The rear panel closes a drawer cabinet and keeps its case square. It fills an opening 406 mm wide and 578 mm high, flush with the rear face, and the buyer fits it from behind before the top goes on, while the sides can still spread a little. Heights are from the opening's lower edge. On each side two M4 leg screws, already in place but slack, have their heads inside the opening, 11.5 mm in front of the rear face at heights of 9 and 223 mm. Further M4 threads lie at the same depth: one on each side at 548 mm, and one at mid-width above and below. From a wall 5 to 35 mm behind the panel, a wall anchor 40 mm wide and 2 mm thick enters at mid-width, directly under the panel's upper flange, and the upper mid-width screw passes through it and clamps it there. Its wall screw, with a 15 mm washer, sits at 547 mm, give or take 6 mm, and must stay within reach from inside. Yearly need: 2,000.

Squareness comes from a flat sheet clamped on all four edges, so this is a pan of 0.6 mm DC01 with 18 mm flanges, laser cut and folded.

The slack leg screws allow a quick fit. Each side flange has two slots, 5 mm wide and open at the front edge, which slide under the screw heads. The panel hangs there while the buyer adds the other screws. Those four holes are 5.5 mm, since they face threads placed by other bends.

A window 46 mm wide and 7 mm high in the upper edge passes the anchor with 3 mm to spare on each side. Below it is a 28 mm hole. The washer's edge can lie 7.5 + 6 = 13.5 mm from the hole's centre, so it stays within the 14 mm radius, and the wall screw can be reset through it. The hole also gives the screw head room when the wall is close.

CAD program (FreeCAD, mm):

```python
"""Back. Lies on its rear face, y up the panel and z into the cabinet, with the origin at mid-panel.

Heights ending in _Z count from the floor, 122 mm below the opening's lower edge.
"""

import math

import FreeCAD as App
import Part
from FreeCAD import Vector

T = 0.6
BEND_R = 1.0  # inside
RELIEF = 2  # notch at the ends of a bend
CORNER_GAP = 0.3  # between two walls of a pan
LAP = T + CORNER_GAP  # a wall stops this far short of the next one's outer face
FLANGE = 18  # returns and screwed flanges
PLAY_HOLE = 5.5  # under a flanged head or a washer: takes up the scatter of the bends
WIDTH, HEIGHT = 450, 725
TOP_H, STILE, RAIL_H = 25, 22, 19
CASE_Z = 103  # underside of the case
FLOOR_Z, LID_Z = CASE_Z + RAIL_H, HEIGHT - TOP_H
OPENING = WIDTH - 2 * STILE
BACK_H = LID_Z - FLOOR_Z
SEAM = 11.5  # screws and legs stand this far in from an outer face
BACK_SCREW_Z = 670
BRACKET_W = 40
WALL_SCREW_DROP = 30
BRACKET_Z = LID_Z - T
WINDOW_W, WINDOW_H, DRIVER_HOLE = BRACKET_W + 6, 7, 28  # in the back, for the bracket and for resetting its wall screw
LEG_L = 350
LEG_SCREW_Z = (CASE_Z + 9, FLOOR_Z + 9, LEG_L - 5)  # the first lies below this panel
FORK = 5  # open slots, by which the back hangs on the rear legs' screws


def flange(at, length, height):
    """Folds up the edge at x = at."""
    bend = BEND_R + T
    y = -length / 2

    def arc(start, radius, end):
        reach = radius * math.sqrt(0.5)
        middle = Vector(at - bend + reach, y, bend - reach)
        return Part.Arc(start, middle, end).toShape()

    foot = [
        Vector(at - bend, y, T),
        Vector(at - RELIEF, y, T),
        Vector(at - RELIEF, y, 0),
        Vector(at - bend, y, 0),
    ]
    upright = [
        Vector(at, y, bend),
        Vector(at, y, height),
        Vector(at - T, y, height),
        Vector(at - T, y, bend),
    ]
    profile = Part.Wire(
        Part.makePolygon(foot).Edges
        + [arc(foot[-1], bend, upright[0])]
        + Part.makePolygon(upright).Edges
        + [arc(upright[-1], BEND_R, foot[0])]
    )
    return Part.Face(profile).extrude(Vector(0, length, 0))


def pan(width, depth, height):
    """A four-walled pan whose two walls across y cover the ends of the others, and close the corners to a narrow seam."""
    part = Part.makeBox(
        width - 2 * RELIEF, depth - 2 * RELIEF, T, Vector(RELIEF - width / 2, RELIEF - depth / 2, 0)
    )
    sides = []
    for angles, at, bend, wall in (
        ((0, 180), width / 2, depth - 2 * (RELIEF + T), depth - 2 * LAP),
        ((90, 270), depth / 2, width - 2 * LAP, width),
    ):
        side = flange(at, bend, height).fuse(
            Part.makeBox(T, wall, height - RELIEF, Vector(at - T, -wall / 2, RELIEF))
        )
        for angle in angles:
            sides.append(side.rotated(Vector(0, 0, 0), Vector(0, 0, 1), angle))
    for side in sides:
        part = part.fuse(side)
    return part.removeSplitter()


middle = FLOOR_Z + BACK_H / 2
back = pan(OPENING, BACK_H, FLANGE)

# screw holes and open slots in the two side flanges
side_holes = Part.makeCylinder(
    PLAY_HOLE / 2, 2 * OPENING, Vector(-OPENING, BACK_SCREW_Z - middle, SEAM), Vector(1, 0, 0)
)
forks = []
for z in LEG_SCREW_Z[1:]:
    y = z - middle
    forks.append(Part.makeCylinder(FORK / 2, 2 * OPENING, Vector(-OPENING, y, SEAM), Vector(1, 0, 0)))
    forks.append(Part.makeBox(2 * OPENING, FORK, FLANGE, Vector(-OPENING, y - FORK / 2, SEAM)))

# screw holes in the top and bottom flanges
end_holes = Part.makeCylinder(PLAY_HOLE / 2, 2 * BACK_H, Vector(0, -BACK_H, SEAM), Vector(0, 1, 0))

window = Part.makeBox(
    WINDOW_W, 2 * WINDOW_H, 2 * RELIEF, Vector(-WINDOW_W / 2, BACK_H / 2 - WINDOW_H, 0)
)
driver_hole = Part.makeCylinder(
    DRIVER_HOLE / 2, T, Vector(0, BRACKET_Z - WALL_SCREW_DROP - middle, 0)
)

result = back
for tool in [side_holes, *forks, end_holes, window, driver_hole]:
    result = result.cut(tool)
result = result.removeSplitter()
Part.show(result)
```
